This is the working surface of a two-tank wet bench, splashed with acid and alkali up to 50 °C. Measure from the front panel's outer face and the bench's centreline. The surface rests on the front panel and on two end panels, whose outer faces are 990.5 mm either side of centre. At the back it meets a splash wall at 914 mm. All are polypropylene, 12.7 mm thick. Two tanks, 762 mm square inside, are centred 457 mm back and 457 mm either side. Their rims end 6 mm below your underside and must not be touched; drips must fall into them. Polypropylene ribs, 12.7 mm thick and 100 mm deep, run front to back beneath, at the centre and 914 mm either side. Valve brackets 42.5 mm wide stand at 920 mm left and 25 mm right of centre, 645 to 795 mm back. Allow for 500 N set down between the tanks. Twenty a year.

One sheet of 12.7 mm polypropylene covers everything, so there is no seam in the wet surface, and it welds to the panels and ribs below. A router cuts it in one setting.

The openings are 750 mm square, which lets the edge overhang each tank wall by 6 mm; drips then land in the bath without a rim seal. Their corners have an 8 mm radius left by the cutter. Between them remains a strip 164 mm wide, enough for the right valve's brackets. With 500 N at the middle of its 901 mm span, the bare strip would see 26 MPa. Welded to its rib it sees 2.7 MPa.

At the front the sheet runs 13 mm past the panel. I ease the upper edges to 5 mm, round the openings too, where hands and loads pass. The rear edge stays square for its weld to the splash wall.

The part in FreeCAD (millimetres):

```python
"""Deck, its underside on z = 0 and left at +y. Its front edge is x = 0, so the front panel's outer face lies at x = 13."""

import FreeCAD as App
import Part
from FreeCAD import Vector

LENGTH = 1981
SHEET, EASE, NOSE = 12.7, 5, 13  # sheet, radius of eased edges, overhang of the deck; weld beads are left out
RISER_X = 914
OPENING_R = 8  # the deck openings keep a cutter's radius
DRIP = 6
TANK, TANK_X, TANK_Y = 762, 457, 457  # inside size and middle: steel at +y, plastic at -y
depth = NOSE + RISER_X
openings = [(NOSE + TANK_X, y) for y in (TANK_Y, -TANK_Y)]


def upright_edges(shape):
    return [e for e in shape.Edges if abs(e.CenterOfMass.z - SHEET / 2) < 0.01]


deck = Part.makeBox(depth, LENGTH, SHEET, Vector(0, -LENGTH / 2, 0))
deck = deck.makeFillet(EASE + 1, [e for e in upright_edges(deck) if e.CenterOfMass.x < 0.01])

side = TANK - 2 * DRIP
for x, y in openings:
    opening = Part.makeBox(side, side, SHEET + 2, Vector(x - side / 2, y - side / 2, -1))
    deck = deck.cut(opening.makeFillet(OPENING_R, upright_edges(opening)))

# every top edge but the one at the back
eased = [e for e in deck.Edges
         if e.CenterOfMass.z > SHEET - 0.01 and e.CenterOfMass.x < depth - 0.01]
result = deck.makeFillet(EASE, eased)
Part.show(result)
```
